- The inner frame of a drone's wing-tip fin, between two thin plastic half shells. One on each wing, 240 a year.
- Datum: x aft, y up from the wing tip, on the fin's mid-plane.
- The fin's edges run through: y = -58, x 197 to 282; y = 0, x 110 to 290; y = 245, x 200 to 334. Its section is symmetrical and 6.5% thick.
- The shells are 0.8 mm thick and meet on the mid-plane. They have 8.4 mm holes over the three mounting points.
- The wing tip offers three bosses, 7.4 mm across with M3 threads, at (140, -3), (168, 9) and (200, -3). Their faces stand 3.3 mm off the mid-plane.
- A side gust gives about 10 N at mid-height. The depot must be able to change the fin with a hand tool.

Clamping thin plastic shells under screws would crush them, so the screws should hold only this core. The wing's bosses pass through one shell and the screw heads through the other, so both bear on it directly. At each point it is 6.6 mm thick, with a 3.4 mm hole and a recess on both faces.

A 10 N gust some 120 mm up makes about 1.2 N m. Over the 12 mm height of the screw triangle that is 100 N at the upper screw, little for M3. Bars 4 mm wide tie the three points together, and 1.5 mm webs carry the load up into the fin, with one cross rib at y = 120.

Round the rim the core fills the space between the shells, so both glue to a broad land rather than to their edges: measured fore and aft, about 4.5 mm at the front, 9 at the thin rear. PA12 powder printing gives this tapering lattice without tools. It is symmetrical about the mid-plane, so one part serves both wings.

The part in build123d (millimetres):

```python
"""Fin core. A frame that fills the fin's rim all round, with two spars, a rib and three bosses"""

import math
from build123d import *

BOND = 0.16  # line of methacrylate adhesive between two shells, and between a shell and its ribs
REFLEX_AT = 0.85
TE_RADIUS = 0.7  # of the mould's trailing edge
FIN_WALL = 0.8
FIN_THICKNESS = 0.065
FIN = [(-58, 197, 282), (0, 110, 290), (245, 200, 334)]  # height over the wing tip, leading edge, trailing edge
FIN_SCREWS, FIN_CORE, FIN_HOLE = ((140, -3), (168, 9), (200, -3)), 6.6, 8.4  # a triangle, which takes the fin's bending
FIN_LANDS, FIN_WEB, FIN_RIB = (5.5, 10, 2.5), 1.5, 120  # how far in the core's lands reach, from the fin's outside at leading and trailing edge, and from the inside of its end walls; its webs; height of its rib


def tan(degrees):
    return math.tan(math.radians(degrees))


def cos(degrees):
    return math.cos(math.radians(degrees))


def crossing(f, inside, outside):
    """Where f turns from negative to positive."""
    while abs(outside - inside) > 0.0005:
        middle = (inside + outside) / 2
        inside, outside = (middle, outside) if f(middle) < 0 else (inside, middle)
    return (inside + outside) / 2


def crowded(a, b, count):
    """Stations from a to b, crowded toward both ends."""
    return [a + (b - a) * (1 - cos(180 * k / (count - 1))) / 2 for k in range(count)]


def spline(points):
    points = [Vector(p) for p in points]
    return Edge.make_spline(points, [points[1] - points[0], points[-1] - points[-2]], parameters=list(range(len(points))), scale=False)


def over(mould, row, wall, flat=None):
    """A row of a mould's points, from rim to rim, moved out by the wall; mould(x, y, z) is negative inside. flat: the axis along which they stay."""
    moved = []
    for k, (x, y, z) in enumerate(row):
        way = [mould(x + a, y + b, z + c) - mould(x - a, y - b, z - c) for a, b, c in ((0.05, 0, 0), (0, 0.05, 0), (0, 0, 0.05))]
        if flat is not None:
            way[flat] = 0
        if k in (0, len(row) - 1):
            way[2] = 0
        moved.append(Vector(x, y, z) + Vector(way).normalized() * wall)
    return moved


def sliced(mould, middle, reach, rim, count, side=1):
    """Points (along, z) of a section mould(along, z), from rim to rim over that side."""
    ends = [crossing(lambda u: mould(u, rim), middle, middle + way * reach) for way in (-1, 1)]
    return [(u, crossing(lambda z: mould(u, z), rim, 40 * side) if 0 < k < count - 1 else rim) for k, u in enumerate(crowded(*ends, count))]


def foil(y, z, lead, trail, thickness, camber, wall):
    """How far a point lies outside an aerofoil's mould, which is one wall under its outside; z counts from the chord."""
    lead, trail, k = lead + wall, trail - wall - TE_RADIUS, 2.6 * (thickness * (trail - lead) / 2 - wall)
    u = min((y - lead) / (trail - lead), 1)
    v = max(u, 0)
    off = math.hypot(z - 9.6 * camber * (trail - lead) * v * (1 - v) * (REFLEX_AT - v), max(y - trail, 0))
    square = (k * k * (1 - v) ** 2 + TE_RADIUS**2) * u  # of the half thickness
    nose = k * k * (1 - v) * (1 - 3 * v) / (trail - lead) / 2
    return (off * off - square) / (math.hypot(off, nose) + math.sqrt(max(square, 0) + nose * nose))


def fin_row(height, lead, trail, out=0.0, rim=BOND / 2, lean=0.0):
    """Half the fin's mould at a height, or the surface so far outside it; lean drafts an end wall."""
    def mould(x, y, z):
        return foil(x, z, lead, trail, FIN_THICKNESS, 0, FIN_WALL)
    row = [(x, height, z) for x, z in sliced(lambda x, z: mould(x, 0, z), (lead + trail) / 2, 110, rim, 23)]
    return [Vector(p.X, p.Y + lean * p.Z, p.Z) for p in over(mould, row, out)]


def fin_half(out, rim=BOND / 2):
    """A solid half fin, so far outside the mould, down to the rim."""
    sections = []
    for (height, lead, trail), end in zip(FIN, (1, 0, -1)):
        row = fin_row(height + end * (FIN_WALL - out), lead, trail, out, lean=end * tan(10))
        feet = [Vector(p.X + way * (BOND / 2 - rim) / 4, p.Y + end * tan(10) * (rim - p.Z), rim) for p, way in ((row[-1], 1), (row[0], -1))] if rim < BOND / 2 else []
        sections.append(Wire([spline(row), *Wire.make_polygon([row[-1], *feet, row[0]], close=False).edges()]))
    return Solid.make_loft(sections, ruled=True)


lead_land, trail_land, end_land = FIN_LANDS
(foot, *_), (_, root_lead, root_trail), (top, top_lead, top_trail) = FIN

def on_chord(height, share):
    lead, trail = (a + (b - a) * height / top for a, b in ((root_lead, top_lead), (root_trail, top_trail)))
    return lead + share * (trail - lead), height
front, upper, rear = FIN_SCREWS
webs = [(upper, on_chord(top, 0.35), FIN_WEB), (rear, on_chord(FIN_RIB, 0.62), FIN_WEB), (on_chord(FIN_RIB, 0), on_chord(FIN_RIB, 1), FIN_WEB), (rear, (FIN[0][1] + 30, foot), FIN_WEB),
        ((root_lead, 0), front, FIN_WEB), (rear, (root_trail, 0), FIN_WEB), (front, upper, 4), (upper, rear, 4)]
half = fin_half(-BOND, rim=0)
with BuildPart() as part:
    add([half, half.mirror(Plane.XY)])
    with BuildSketch():
        Polygon(*((lead + lead_land, height) for height, lead, trail in FIN[::-1]), *((trail - trail_land, height) for height, lead, trail in FIN), align=None)
        with Locations((200, (foot + top) / 2)):
            Rectangle(400, top - foot - 2 * (FIN_WALL + end_land), mode=Mode.INTERSECT)
        for start, end, wide in webs:
            SlotCenterPoint((Vector(start) + Vector(end)) / 2, end, wide, mode=Mode.SUBTRACT)
        with Locations(*FIN_SCREWS):
            Circle(5.7, mode=Mode.SUBTRACT)
    extrude(amount=8, both=True, mode=Mode.SUBTRACT)
    with Locations(*FIN_SCREWS):
        Cylinder(1.7, 20, mode=Mode.SUBTRACT)
        with Locations((0, 0, FIN_CORE / 2 + 2), (0, 0, -FIN_CORE / 2 - 2)):
            Cylinder(FIN_HOLE / 2, 4, mode=Mode.SUBTRACT)

result = part.part
```
